- Job: the middle section of a small servo's case. It joins two plastic covers and takes away the motor's heat, some 2.7 W while lifting.
- Datum: middle of its lower face; y toward the output.
- Neighbours: the lower cover and, 15 mm above it, a deck inside the upper cover's skirt. Both covers are 20.2 × 40.3 mm outside. The case must pass a 20.5 × 41 mm cut-out.
- Motor: can 17.0 mm across at y −10, pushed in from above, through the full height.
- Potentiometer: 10 mm wide, y 1.4 to 18.6.
- Four 1.7 mm screws pass at (±7.5, ±17.55) and clamp the stack.
- The deck's lips enter 1.5 mm from above, outer faces at x ±8.55, y 3 to 11. Lugs enter 1 mm from below, outer faces at x ±8.55 and y ±18.6.
- Handled, dry, air to 35 °C.
- 10,000 a year; low cost matters.

The heat decides the material: aluminium. The section is the same over all 15 mm, and a year's need is some 175 m of it, with 2.5 mm a piece lost to the saw and to facing, so I have it extruded in 6063-T6 and sawn rather than milled from solid. Then it is faced and anodised.

The motor seat is extruded at 16.5 mm and bored to 17.05 mm, since an extruded surface won't lie close enough to the can. Heat-sink paste fills the 0.025 mm left all round. The can touches over roughly 600 mm², because the screw channels open the seat at the end. A 0.3 mm lead-in helps the motor enter.

The band takes up the 2.7 W easily but can't shed it for long. Its outer face is 18 cm², so at 70 °C in still air of 35 °C it gives off about 0.0018 m² × 15 W/m²K × 35 K = 0.9 W, a third of that heat. A long lift can thus overheat it, and metal at 70 °C burns a finger in about a second. Fins are no way out: 2.7 W would take some 51 cm², and the cut-out leaves 0.15 mm beside each long wall. So I've asked the controller's designer to cut the motor's current at 70 °C to 0.8 A, half of what the lift draws. That quarters the heat to 0.7 W, which the band can shed, but the servo then holds only about half the load, and a heavier one may sink. I've asked for the manual to say so, and to say that the case must cool before it is touched.

The outer walls are about 1.4 mm, which puts the inner faces 0.15 mm outside the neighbours' lips and lugs. A wall of the same thickness wraps the motor, and the rest is one open chamber for the potentiometer. A bead on each side wall closes the corners there into screw channels, so no long holes are drilled.

The model, in FreeCAD:

```python
"""Centre band."""

import FreeCAD as App
import Part
from FreeCAD import Vector

LENGTH, WIDTH, CORNER_R = 40.3, 20.2, 1.0
BAND_Z0, BAND_Z1 = 6.5, 21.5
BAND_WALL = 1.4
SCREW_X = 7.5
SCREW_Y = 17.55
LEAD_IN, INSIDE_R = 0.3, 0.4
PINION_B, WHEEL_C = (0.4, 10, 0.4, 0.01), (0.4, 35, -0.4, 0.03)
PINION_C, OUTPUT_WHEEL = (0.5, 11, 0.4, 0.01), (0.5, 33, -0.4, 0.02)
OUTPUT_Y = 10.0
CENTRE_Y = OUTPUT_Y - PINION_C[0] * (PINION_C[1] + OUTPUT_WHEEL[1]) / 2
REAR_Y = CENTRE_Y - PINION_B[0] * (PINION_B[1] + WHEEL_C[1]) / 2  # the motor's axis, two gear meshes back from the output's
CHAMBER_FROM, BEAD_L, BEAD_T = 6.0, 2.8, 1.2
MOTOR_D = 17.0
MOTOR_PLAY = 0.05
SEAT_AS_EXTRUDED = MOTOR_D - 0.5  # the band's motor seat before it is bored
BAND_H = BAND_Z1 - BAND_Z0


def upright_edges(shape):
    """The edges that run the full height of the band."""
    return [e for e in shape.Edges if e.BoundBox.ZLength > BAND_H / 2]


def make_slot(x, y, centres, r):
    """A slot along x, as high as the band; centres is the distance between its end arcs' centres."""
    x0, x1 = x - centres / 2, x + centres / 2
    outline = [
        Part.LineSegment(Vector(x0, y - r, 0), Vector(x1, y - r, 0)),
        Part.Arc(Vector(x1, y - r, 0), Vector(x1 + r, y, 0), Vector(x1, y + r, 0)),
        Part.LineSegment(Vector(x1, y + r, 0), Vector(x0, y + r, 0)),
        Part.Arc(Vector(x0, y + r, 0), Vector(x0 - r, y, 0), Vector(x0, y - r, 0)),
    ]
    wire = Part.Wire([c.toShape() for c in outline])
    return Part.Face(wire).extrude(Vector(0, 0, BAND_H))


def band_section(seat_d):
    """The extruded section: a motor seat with two horns, and a chamber for the potentiometer."""
    channel_r = WIDTH / 2 - BAND_WALL - SCREW_X

    motor_void = Part.makeCylinder(seat_d / 2, BAND_H, Vector(0, REAR_Y, 0))
    motor_void = motor_void.fuse(make_slot(0, -SCREW_Y, 2 * SCREW_X, channel_r)).removeSplitter()
    horns = [e for e in upright_edges(motor_void) if abs(e.CenterOfMass.x) < SCREW_X - 0.1]
    motor_void = motor_void.makeFillet(INSIDE_R, horns)

    chamber_y = REAR_Y + CHAMBER_FROM
    chamber = Part.makeBox(WIDTH - 2 * BAND_WALL, LENGTH / 2 - BAND_WALL - chamber_y, BAND_H,
                           Vector(-WIDTH / 2 + BAND_WALL, chamber_y, 0))
    chamber = chamber.makeFillet(channel_r, [e for e in upright_edges(chamber) if e.CenterOfMass.y > 0])
    chamber = chamber.cut(Part.makeCylinder(MOTOR_D / 2 + BAND_WALL, BAND_H, Vector(0, REAR_Y, 0)))
    chamber = chamber.makeFillet(INSIDE_R, [e for e in upright_edges(chamber) if e.CenterOfMass.y < 0])
    # A bead on each side wall closes the corner to a screw channel
    for side in (-1, 1):
        chamber = chamber.cut(make_slot(side * (WIDTH / 2 - BAND_WALL), SCREW_Y - channel_r - BEAD_T / 2,
                                        BEAD_L - BEAD_T, BEAD_T / 2))

    section = Part.makeBox(WIDTH, LENGTH, BAND_H, Vector(-WIDTH / 2, -LENGTH / 2, 0))
    section = section.makeFillet(CORNER_R, upright_edges(section))
    return section.cut(motor_void).cut(chamber)


def make_centre_band():
    seat_r = (MOTOR_D + MOTOR_PLAY) / 2
    band = band_section(SEAT_AS_EXTRUDED)
    # The bored seat, smeared with heat-sink paste, carries the motor's heat into the band
    bore = Part.makeCylinder(seat_r, BAND_H, Vector(0, REAR_Y, 0))
    lead_in = Part.makeCone(seat_r, seat_r + LEAD_IN, LEAD_IN, Vector(0, REAR_Y, BAND_H - LEAD_IN))
    for tool in (bore, lead_in):
        # Turned so that the seam falls in the open horn, not on the seat
        tool.rotate(Vector(0, REAR_Y, 0), Vector(0, 0, 1), -60)
        band = band.cut(tool)
    return band.removeSplitter()


result = make_centre_band()
Part.show(result)
```
